The touch screen in the top of a cleaning robot must keep out a spilled drink. Its case, 106 × 168 mm with 3 mm corners, stands in an opening 0.3 mm larger all round in a plastic cap. Below the cap the case has a flange that reaches 7 mm beyond it on every side. Once the screen is screwed up, 2.1 mm remain between the flange and the cap's underside. Design the seal for this gap. It is fitted to the screen before assembly, is used indoors, and 2,000 are needed a year.

Water that runs down the 0.3 mm gap round the case has to be stopped on the flange. The moulded cap and flange aren't perfectly flat, so the seal must be soft enough not to bow the cap. Closed-cell foam does this and doesn't soak up the drink.

It is a flat ring 3 mm thick. In the 2.1 mm gap it is squeezed by 30%, which leaves some pressure where the gap is wider.

The inside is 106.6 × 168.6 mm, so it slips over the case. The outside is 119 × 181 mm and stays 0.5 mm within the flange's edge. That leaves a sealing width of 6.2 mm. A flat ring like this can be cut on a steel-rule die, with one cheap tool and no moulding. It is glued to the flange so that it can't slip as the screen goes in.

CAD program (build123d, mm):

```python
"""Screen gasket. Closed-cell foam between the screen's flange and the cap, squeezed from 3 to 2.1."""

import math
from build123d import *

SCREEN_SIZE = (106, 168)
SEAL_T = 3
SCREEN_FLANGE = 7
CUT = Mode.SUBTRACT
TOOL = Mode.PRIVATE


def outline(corners):
    """A polygon; a corner (x, y, r) is rounded."""
    with BuildSketch() as sketch:
        points = [c[:2] for c in corners]
        turning = sum(a[0] * b[1] - a[1] * b[0] for a, b in zip(points, points[1:] + points[:1]))
        Polygon(*(points if turning > 0 else points[::-1]), align=None)
        for x, y, r in (c for c in corners if len(c) > 2 and c[2]):
            fillet(sketch.vertices().sort_by_distance((x, y, 0))[0], r)
    return sketch.sketch


def rectangle(x0, x1, y0, y1, r=0):
    return outline([(x0, y0, r), (x1, y0, r), (x1, y1, r), (x0, y1, r)])


def pad(sketch, axis, start, end, mode=Mode.ADD, draft=0):
    """Extrudes a sketch of (y, z), (x, z) or (x, y) along X, Y or Z; draft narrows it toward the end."""
    plane = {"X": Plane.YZ.offset(start), "Y": Plane.XZ.offset(-start), "Z": Plane.XY.offset(start)}[axis]
    depth = (end - start) * (-1 if axis == "Y" else 1)
    face = plane * (outline(sketch) if isinstance(sketch, (list, tuple)) else sketch).face()
    way = plane.z_dir * math.copysign(1, depth)
    solid = Solid.extrude(face, way * abs(depth))
    if draft:
        sides = [f for f in solid.faces() if abs(f.normal_at().dot(way)) < 0.5]
        solid = solid.draft(sides, Plane(plane.origin, z_dir=way), draft)
    return apply(solid, mode)


def apply(solids, mode=Mode.ADD):
    if mode != TOOL:
        add(solids, mode=mode)
    return solids


def screen_outline(grow=0):
    length, width = (v / 2 + grow for v in SCREEN_SIZE)
    return rectangle(-length, length, -width, width, 3 + grow)


with BuildPart() as gasket:
    pad(screen_outline(SCREEN_FLANGE - 0.5), "Z", 0, SEAL_T)
    pad(screen_outline(0.3), "Z", 0, SEAL_T, CUT)

result = gasket.part
```
